Rain that gets into a boat's hollow sail mast must not run down through the hollow steel shaft on which the mast stands, yet a 6 mm cable has to pass. The part closes the shaft's top and carries the cable's connector, which has an M16 x 1.5 stud 10 mm long. Measured down from the shaft's top, the bore is 54 mm to a depth of 180, then 52 from 184 to 202, then 50. Four screw holes of 13.5 mm open into it at 172. The top face is a ring from 56 to 67 mm across. When the mast is lifted off, a bush of 71 mm bore passes over everything. Salt water stands on top. 24 are wanted each year.

Water can also enter by the screw holes, so the seal has to lie below them and not at the top. That makes a long plug: 200 mm deep, with an O-ring of 47 x 3 centred at 190 mm, in the 52 mm part of the bore. Its groove is 47.2 mm across, which leaves 2.4 mm for the 3 mm ring, a squeeze of a fifth.

I turn it from acetal, which doesn't corrode against the steel and takes a clean groove and thread. The body is 51.7 mm, with 0.3 mm of play.

A 64 mm head, 12 mm high, rests on the shaft's end and stops the plug at the right depth. It stays under 71 mm so that the mast's bush clears it. A 14.5 mm bore passes the cable, and its top 14 mm is threaded for the connector.

The model, in CadQuery:

```python
"""Shaft plug. Keeps the rain in the spar out of the hull, and carries the sail's connector."""

import math
import cadquery as cq

FINE_PITCH = 1.5
PLUG_L, PLUG_HEAD_D, PLUG_HEAD_H, PLUG_PLAY, PLUG_THREAD, PLUG_TAP = 200, 64, 12, 0.3, 16, 14
O_RING_AT = -190
O_GROOVE_D = 47.2
O_GROOVE_W = 4
O_SEAT_D = 52


def turned(points):
    """Half section of a round piece, from (diameter, height) corners."""
    return cq.Workplane("XZ").polyline([(d / 2, z) for d, z in points]).close()


PLUG_D, PLUG_BORE = O_SEAT_D - PLUG_PLAY, PLUG_THREAD - FINE_PITCH
PLUG_OUTSIDE = [(PLUG_D - 2, -PLUG_L), (PLUG_D, 1 - PLUG_L), (PLUG_D, 0), (PLUG_HEAD_D, 0), (PLUG_HEAD_D, PLUG_HEAD_H - 1), (PLUG_HEAD_D - 2, PLUG_HEAD_H)]
PLUG_INSIDE = [(PLUG_BORE + 2, -PLUG_L), (PLUG_BORE, math.sqrt(3) - PLUG_L), (PLUG_BORE, PLUG_HEAD_H - PLUG_TAP), (PLUG_THREAD, PLUG_HEAD_H - PLUG_TAP), (PLUG_THREAD, PLUG_HEAD_H)]

section = turned(PLUG_OUTSIDE + PLUG_INSIDE[::-1])
groove = (
    cq.Workplane("XY", origin=(0, 0, O_RING_AT - O_GROOVE_W / 2))
    .circle(O_SEAT_D / 2)
    .circle(O_GROOVE_D / 2)
    .extrude(O_GROOVE_W)
)
plug = section.revolve(360, (0, 0, 0), (0, 1, 0)).cut(groove)

result = plug
```
